Behind the press brake's tools, four sliding fingers stop the sheet. Their beam is yours. Datum: the middle of its underside, x along the machine, y toward the operator. It stands on two posts at x ±1205, whose flanges are 80 in diameter with 9 mm holes 32.5 either side of the post's axis, along x. On top lies a profile rail, 20 wide and 2400 long, on M5 screws every 60. Each finger is locked by an M8 stud that presses on the beam's top at y -31. End stops for the fingers, 16 in diameter on M8 screws, stand on top at x ±1200, y 28. The uprights are 2700 apart. A sheet is held against a finger with about 50 N, but may hit it with 2 kN, toward the rear. The beam travels at 300 mm/s and is lifted by hand. 300 a year.

The beam is moved fast and lifted by hand, so I take solid 6061-T6 bar: 27 kg, where steel would weigh 80. The bar is bought at 80 x 60, sawn to 2540, milled flat and parallel to 50 on top and underside, rounded along its edges, drilled and tapped, and stays bare. The milling is for the rail: as extruded, the bar may twist by a degree from end to end, and the finger tips, some 60 above its top, would stand 1 mm out of line.

It lies flat, because its width resists the sheet. A hit of 2 kN at mid-span gives 2000 x 2410 / 4 = 1.2 kN m, and 1,205,000 / (50 x 80² / 6) = 23 N/mm2. The usual 50 N bends it by about 0.1 mm. A bar only 50 wide would bend two and a half times as far, even if it were 80 high. The width also gives the locking studs, at y -31, and the end stops, at y 28, something to stand on.

The length covers both post flanges with 25 mm to spare and leaves 80 to each upright. Threads in aluminium need depth: at least 22 mm for M8 and 13 for M5.

The model, in CadQuery:

```python
"""Gauge beam."""

import cadquery as cq

SIDES = (-1, 1)
PITCH = {3: 0.5, 4: 0.7, 5: 0.8, 6: 1, 8: 1.25, 10: 1.5, 12: 1.75, 16: 2, 20: 2.5, 24: 3}
POST_X = 1205
BEAM_W = 80
BEAM_H = 50
BEAM_R = 3
BEAM_HALF = 1270
FINGER_STOP_X = 1200
FINGER_GUIDE_L = 2400  # rail length; cut to order


def tap(d, depth):
    """Blind tapped holes; the core hole goes three pitches further."""
    return {
        "diameter": round(d - PITCH[d], 1),
        "cboreDiameter": d,
        "cboreDepth": depth,
        "depth": depth + 3 * PITCH[d],
    }


def rail_holes(length):
    count = int((length - 16) // 60) + 1
    return [60 * (k - (count - 1) / 2) for k in range(count)]


beam = (
    cq.Workplane("XY")
    .box(2 * BEAM_HALF, BEAM_W, BEAM_H, centered=(True, True, False))
    .edges("|X")
    .fillet(BEAM_R)
)
beam = (
    beam.faces(">Z")
    .workplane(origin=(0, 0, BEAM_H))
    .pushPoints([(x, 0) for x in rail_holes(FINGER_GUIDE_L)])
    .cboreHole(**tap(5, 13))
)
beam = (
    beam.faces(">Z")
    .workplane(origin=(0, 0, BEAM_H))
    .pushPoints([(s * FINGER_STOP_X, 28) for s in SIDES])
    .cboreHole(**tap(8, 23))
)
beam = (
    beam.faces("<Z")
    .workplane(origin=(0, 0, 0))
    .pushPoints([(s * POST_X + a * 32.5, 0) for s in SIDES for a in SIDES])
    .cboreHole(**tap(8, 22))
)

result = beam
```
